- Ends the sideways tilt of a robot's head at 15.5° each way, before the covers touch.
- It stands on a flat yoke, on the tilt axis's vertical plane. Datum: the yoke's face, on that plane.
- Four M2.5 screws, which also hold the tilt servo, come through at (±8, 9.5) and (±8, -2.5), y to the rear.
- The head's cradle swings above, its underside 7.75 mm from the yoke when level, with a slot from y = -6.5 to 4.5. At 15.5° the slot's end is 4 mm from the datum plane and touches 13.7 mm above the yoke.
- Load there: 220 N sideways, from 100 N on the side of the head.
- The next plate is 23.75 mm above the yoke.
- One a robot, 60 a year.

The slot's end must meet the stop 4 mm from the middle on either side, so the working part is an 8 mm round post. Round makes the stop a simple turned piece in 6061 aluminium. The slot's tilted edge then meets it at a point, so a hard push can leave a small dent.

The post reaches 17 mm above the yoke, 3 mm past the contact, so the slot can't ride over its tip. A 31 mm foot, 3 mm thick, spreads the load and takes in all four screws. Their 2.7 mm holes are a close fit, so the post stays on the middle.

Where post meets foot, a 1 mm cone thickens the root. Just above it the bending stress is 220 x 9.7/50 = 43 MPa, well within the alloy. The screw heads still clear the cone by about 1 mm, and the cradle by as much at 15.5°.

The model, in FreeCAD:

```python
"""Roll stop."""

import FreeCAD as App
import Part
from FreeCAD import Vector

SHEET = 3
HORN_T = 2
SERVO_END_HOLES = [(x, z) for x in (-8, 8) for z in (-11, -23)]
ROLL_STOP_D, ROLL_STOP_L, ROLL_STOP_FOOT_D = 8, 17, 31
CRADLE_Y = 25.5
CLOSE = {2.5: 2.7, 3: 3.1}  # close holes, jig-drilled, by screw size
Z = Vector(0, 0, 1)


def half_section(points):
    """The section of a round piece from its (radius, z) corners, counter-clockwise."""
    corners = [Vector(r, 0, z) for r, z in points]
    return Part.Face(Part.makePolygon(corners + corners[:1]))


def holes(shape, places, d, depth):
    """Holes that go up from each place."""
    return shape.cut([Part.makeCylinder(d / 2, depth, place, Z) for place in places])


ROLL_STOP_SCREWS = [Vector(x, CRADLE_Y - SHEET - HORN_T + z, 0) for x, z in SERVO_END_HOLES]

foot, post = ROLL_STOP_FOOT_D / 2, ROLL_STOP_D / 2
edge = 0.5  # outer corners are chamfered
section = half_section([
    (0, 0),
    (foot - edge, 0),
    (foot, edge),
    (foot, SHEET - edge),
    (foot - edge, SHEET),
    (post + 1, SHEET),
    (post, SHEET + 1),
    (post, ROLL_STOP_L - edge),
    (post - edge, ROLL_STOP_L),
    (0, ROLL_STOP_L),
])
stop = section.revolve(Vector(0, 0, 0), Z, 360)
stop = holes(stop, ROLL_STOP_SCREWS, CLOSE[2.5], SHEET)

result = stop
Part.show(result)
```
